A 150 W servo motor turns a robot's forearm through this wheel, which meshes with a 48-tooth spur gear of module 1, 9 mm wide, at 40 mm centres, in a grease room. The motor's shaft is 8 mm thick and ends 25 mm in front of the motor's face; its last 13 mm have a flat 3 mm from the axis, the mating gear starts 9 mm in front of that face, and the shaft's tip stands in a round pocket of 22 mm. The motor gives up to 1.67 Nm in either direction and 6,000 rpm, reversing at every move, and 300 wheels are needed a year.

At 40 mm centres and module 1 the two wheels share 80 teeth, so this one has 32. The peak torque puts 1.67 Nm / 16 mm = 104 N on a tooth. Over 9 mm of width that is about 32 MPa in bending, little for 42CrMo4.

Reversing torque works a set screw loose, so the torque goes through a broached D-bore that fits the shaft's flat. An M3 set screw on the flat only stops the pinion from sliding.

The wheel is 16 mm long and ends with the shaft. Its first 3 mm sit where the shaft is still round, so the bore is relieved there to 8.2 mm. The hub behind the teeth is 17 mm across: it clears the 22 mm pocket, holds the screw's thread, and lies below the teeth's roots, so that the hob runs out freely. The teeth are 0.08 mm thinner than nominal, for backlash.

The part in build123d (millimetres):

```python
"""R pinion. z = 0 is its toothed end, 9 mm in front of the motor's face; z runs toward the shaft's tip."""

import math
from collections import namedtuple
from build123d import *

STOCK = 3
PITCH = {3: 0.5, 4: 0.7, 5: 0.8, 6: 1, 8: 1.25, 10: 1.5, 12: 1.75, 16: 2}
SHAFT_D, FLAT_Y = 8, 3  # the motor's shaft, and its flat's distance from the axis
FIT = 0.04
MODULE = 1
R_PINION_Z = 32
GEAR_W = 9
BACKLASH = 0.08
MITRE_L = 13
X = Vector(1, 0, 0)
Y = Vector(0, 1, 0)
FLIP = Rot(180, 0, 0)
CUT = Mode.SUBTRACT


def spot(point, up, across=None):
    """A place whose z is `up` and whose x is `across`."""
    up = Vector(up).normalized()
    across = Vector(across) if across else (Y if abs(up.X) > 0.9 else X)
    return Plane(point, across - up * across.dot(up), up).location


def polar(r, angle):
    return r * math.cos(math.radians(angle)), r * math.sin(math.radians(angle))


def outline(points):
    """A flat face through corners (u, v) or (u, v, radius)."""
    tips, ends, edges = [Vector(*p[:2]) for p in points], [], []
    for k, (tip, point) in enumerate(zip(tips, points)):
        r = point[2] if len(point) > 2 else 0
        back, on = (tips[k - 1] - tip).normalized(), (tips[(k + 1) % len(tips)] - tip).normalized()
        half = math.radians(back.get_angle(on)) / 2
        ends.append((tip + back * (r / math.tan(half)), tip + on * (r / math.tan(half))))
        if r:
            edges.append(Edge.make_three_point_arc(ends[-1][0], tip + (back + on).normalized() * (r / math.sin(half) - r), ends[-1][1]))
    edges += [Edge.make_line(a[1], b[0]) for a, b in zip(ends, ends[1:] + ends[:1]) if (a[1] - b[0]).length > 1e-6]
    face = Face(Wire(edges))
    return face if face.normal_at().Z > 0 else -face


def oblong(u0, u1, v0, v1, r=0):
    return outline([(u0, v0, r), (u1, v0, r), (u1, v1, r), (u0, v1, r)])


def disc(d, at=(0, 0)):
    return Face(Wire.make_circle(d / 2, Plane((*at, 0))))


def pierced(face, *holes):
    return face.cut(*holes).face()


def prism(face, z0, z1, place=Pos(), mode=Mode.ADD, taper=0):
    """Extrudes a face (or several) from z0 to z1 of a place."""
    faces, start = face if isinstance(face, list) else [face], place * Pos(0, 0, z0)
    if taper:
        solids = [Solid.extrude_taper(f, f.normal_at() * abs(z1 - z0), taper) for f in faces]
        add([start * (s if (s.center().Z > 0) == (z1 > z0) else s.mirror(Plane.XY)) for s in solids], mode=mode)
    else:
        extrude([start * f for f in faces], z1 - z0, Plane(start).z_dir, mode=mode)


def turned(profile, places=(Pos(),), mode=Mode.ADD):
    """Revolves corners (r, z) or (r, z, radius) about the z of each place."""
    solid = Solid.revolve(Plane.XZ * outline(profile), 360, Axis.Z)
    add([p * solid for p in places], mode=mode)


Bore = namedtuple("Bore", "name at d depth over lead fit", defaults=(0, 0, False))
Pocket = namedtuple("Pocket", "name at shape depth over", defaults=(0,))
Groove = namedtuple("Groove", "name at d island depth lead", defaults=(0,))
Facing = namedtuple("Facing", "name at shape over", defaults=(STOCK,))
Holes = namedtuple("Holes", "name at d depth over kind m thread pitch", defaults=(0, "drill", 0, 0, 0))
DRILL_POINT = 118


def tapped(name, at, m, length, pitch=0, over=0, run_out=3):
    pitch = pitch or PITCH[m]
    return Holes(name, at, round(m - pitch, 1), length + run_out * pitch, over, "tap", m, length, pitch)


def point_length(holes):
    return 0 if holes.kind == "flat" else holes.d / 2 / math.tan(math.radians(DRILL_POINT / 2))


def machine(features):
    """Takes the machined features out of the part in hand."""
    for f in features:
        if isinstance(f, Facing):
            prism(f.shape, 0, f.over + 1, f.at, CUT)
        elif isinstance(f, Pocket):
            prism(f.shape, -f.depth, f.over + 1, f.at, CUT)
        elif isinstance(f, Groove):
            r = f.island / 2
            turned([*([(r - f.lead, 0), (r, -f.lead)] if f.lead else [(r, 0)]), (r, -f.depth), (f.d / 2, -f.depth), (f.d / 2, 0)], [f.at], CUT)
        elif isinstance(f, Bore):
            r, top = f.d / 2, f.over + 0.5
            mouth = [(r, -f.lead), (r + f.lead, 0), (0, 0)] if f.lead else [(r, top), (0, top)]
            turned([(0, -f.depth), (r, -f.depth), *mouth], [f.at], CUT)
        else:
            r, top = f.d / 2, f.over + 0.5
            mouth = [(r, -f.thread)] * (f.thread < f.depth) + [(f.m / 2, -f.thread), (f.m / 2, top)] if f.m else [(r, top)]
            turned([(0, -f.depth - point_length(f)), (r, -f.depth), *mouth, (0, top)], f.at, CUT)


Gear = namedtuple("Gear", "teeth bore hub_d length screw screw_angle")
R_PINION = Gear(R_PINION_Z, SHAFT_D, 17, 16, 3, 0)
PINION_RELIEF = Holes("relief for the shaft's round part", [FLIP], SHAFT_D + 0.2, R_PINION.length - MITRE_L)


def involute_outline(teeth):
    pitch_r, angle = MODULE * teeth / 2, math.radians(20)
    base_r, root_r, tip_r = pitch_r * math.cos(angle), pitch_r - 1.25 * MODULE, pitch_r + MODULE

    def half_tooth(r):
        roll = math.acos(min(base_r / r, 1))
        return math.degrees((math.pi * MODULE / 2 - BACKLASH) / (2 * pitch_r) + math.tan(angle) - angle - math.tan(roll) + roll)

    edges = []
    for k in range(teeth):
        rise, fall = ([polar(r, 360 * k / teeth + side * half_tooth(r)) for r in (root_r, pitch_r, tip_r)] for side in (-1, 1))
        edges += [Edge.make_three_point_arc(*rise), Edge.make_line(rise[2], fall[2]), Edge.make_three_point_arc(*fall[::-1]),
                  Edge.make_line(fall[0], polar(root_r, 360 * (k + 1) / teeth - half_tooth(root_r)))]
    return Face(Wire(edges))


def gear_screw(gear):
    return Rot(0, 0, gear.screw_angle) * spot((gear.hub_d / 2, 0, (GEAR_W + gear.length) / 2), X)


def gear_cuts(gear):
    return [tapped("set screw", [gear_screw(gear)], gear.screw, (gear.hub_d - gear.bore) / 2 + 2)]


def gear_blank(gear):
    prism(involute_outline(gear.teeth), 0, GEAR_W)
    prism(disc(gear.hub_d), GEAR_W, gear.length)
    machine(gear_cuts(gear))


def d_bore():
    """Takes the torque from a shaft's flat by its shape; a set screw only keeps the wheel from sliding."""
    return pierced(disc(SHAFT_D + FIT / 2), oblong(FLAT_Y + FIT / 4, 9, -5, 5))


with BuildPart() as piece:
    gear_blank(R_PINION)
    prism(d_bore(), 0, R_PINION.length, mode=CUT)
    machine([PINION_RELIEF])

result = piece.part
```
